This plate carries a 1200 V power circuit and passes its 850 W into a heat sink. Datum: centre of the sink face, z up.
- Sink: footprint 106.4 x 61.4 mm, M6 screws on 93 x 48 mm.
- Each screw passes through a steel bush with a 7.4 mm shank. The bush's 10.8 mm collar presses on the plate's top with 5 kN. Its lower end is flared at 45° to 8.4 mm across, and must stay above the sink face.
- Two ceramic substrates are soldered on top, each over 73 x 26 mm, centred at y = ±14 mm. Peak heat flow is 1.6 W/mm² under a chip, and the plate may add 15 K there.
- A plastic cover is glued round the edge.
- Mass: 190 g at most.
- 50,000 a year.

Heat and mass both limit the thickness. In copper, 3 mm adds 1.6 x 3 / 0.39 = 12 K under the hottest chip and weighs about 169 g; 4 mm would weigh 225 g.

A progressive die pierces, countersinks and blanks the plate from half-hard strip, and nickel plating follows. The corners have a radius of 6.5 mm.

The holes are 7.8 mm, 0.2 mm clear of the bush's shank all round. That leaves 43.8 mm² under the collar, or 114 MPa at 5 kN. A 90° countersink, 9 mm across at the sink face, takes the flared end: at 8.4 mm across, it comes to rest 0.3 mm above the sink.

After soldering, copper shrinks more than ceramic as it cools, which would hollow a flat plate, so it is pressed convex towards the sink before plating, by 0.36 mm over the 93 mm between screws. The shape given is the nearly flat one after soldering.

CAD program (FreeCAD, mm):

```python
"""Baseplate."""

import math

import FreeCAD as App
import Part
from FreeCAD import Vector

BASE_L, BASE_W, BASE_T, BASE_R = 106.4, 61.4, 3, 6.5
HOLES_X = 93
HOLES_Y = 48
BASE_HOLE, SINK_D, SINK_ANGLE = 7.8, 9, 90

corners = [Vector(x, y, 0) for x in (-HOLES_X / 2, HOLES_X / 2) for y in (-HOLES_Y / 2, HOLES_Y / 2)]

# as it is after soldering; the crown that is left is drawn flat
plate = Part.makeBox(BASE_L, BASE_W, BASE_T, Vector(-BASE_L / 2, -BASE_W / 2, 0))
plate = plate.makeFillet(BASE_R, [e for e in plate.Edges if e.BoundBox.ZLength > BASE_T / 2])

sink_h = SINK_D / 2 / math.tan(math.radians(SINK_ANGLE / 2))
for p in corners:
    plate = plate.cut(Part.makeCylinder(BASE_HOLE / 2, BASE_T + 2, p - Vector(0, 0, 1)))
    plate = plate.cut(Part.makeCone(SINK_D / 2, 0, sink_h, p))

result = plate
Part.show(result)
```
